Sheet for the rotor core of a six-pole servo motor; 220 x 3,000 = 660,000 a year.
- Core length: 110 mm.
- Shaft: 45 mm, steel. A key 14 wide stands on it, its top 26 from the axis; it lies under the middle of a pole.
- Magnets: arcs of 47.5 mm inner radius, glued round the outside.
- Torque: 108 Nm peak, reversing, with no play on the shaft.
- The rotor must speed up quickly, so its inertia counts.
- The core carries the magnets' flux from pole to pole.

With 660,000 a year the sheet is stamped, from 0.5 mm electrical steel M400-50A. Its outside is 95, to match the magnets.

Reversing torque would soon work a key loose, so the core is shrunk on. The bore is 44.94, which leaves 0.06 of interference on the shaft; I estimate that it holds some 2,000 Nm. The key only sets the angle. Its notch is 14.05 wide and reaches 26.3 from the axis, clear of the key's top.

Six holes of 15 at 35 mm radius lighten the core. They take out 6 x 177 x 110 mm³, or 0.9 kg, and 11 kg cm² of inertia. I set them between the poles because a hole in line with the key would leave only 1.2 mm to its notch. Each hole leaves 5 mm of steel inside and outside it. That is little for the flux, so the steel shaft has to carry a share.

The part in CadQuery (millimetres):

```python
"""Rotor lamination."""

from math import cos, radians, sin
import cadquery as cq

SHEET_T = 0.5
POLES = 6
ROTOR_D = 95
ROTOR_HOLE = 15
ROTOR_HOLE_R = 35
CORE_GRIP = 0.06
CORE_D = 45
ROTOR_KEY = (14, 9, 100)


def polar(r, angle):
    return r * cos(radians(angle)), r * sin(radians(angle))


ROTOR_BORE, ROTOR_NOTCH = CORE_D - CORE_GRIP, (ROTOR_KEY[0] + 0.05, CORE_D / 2 + 3.8)
ROTOR_HOLES = [polar(ROTOR_HOLE_R, (k + 0.5) * 360 / POLES) for k in range(POLES)]

notch = cq.Workplane("XY").box(
    ROTOR_NOTCH[1], ROTOR_NOTCH[0], SHEET_T, centered=(False, True, False)
)

result = (
    cq.Workplane("XY")
    .circle(ROTOR_D / 2)
    .circle(ROTOR_BORE / 2)
    .pushPoints(ROTOR_HOLES)
    .circle(ROTOR_HOLE / 2)
    .extrude(SHEET_T)
    .cut(notch)
)
```
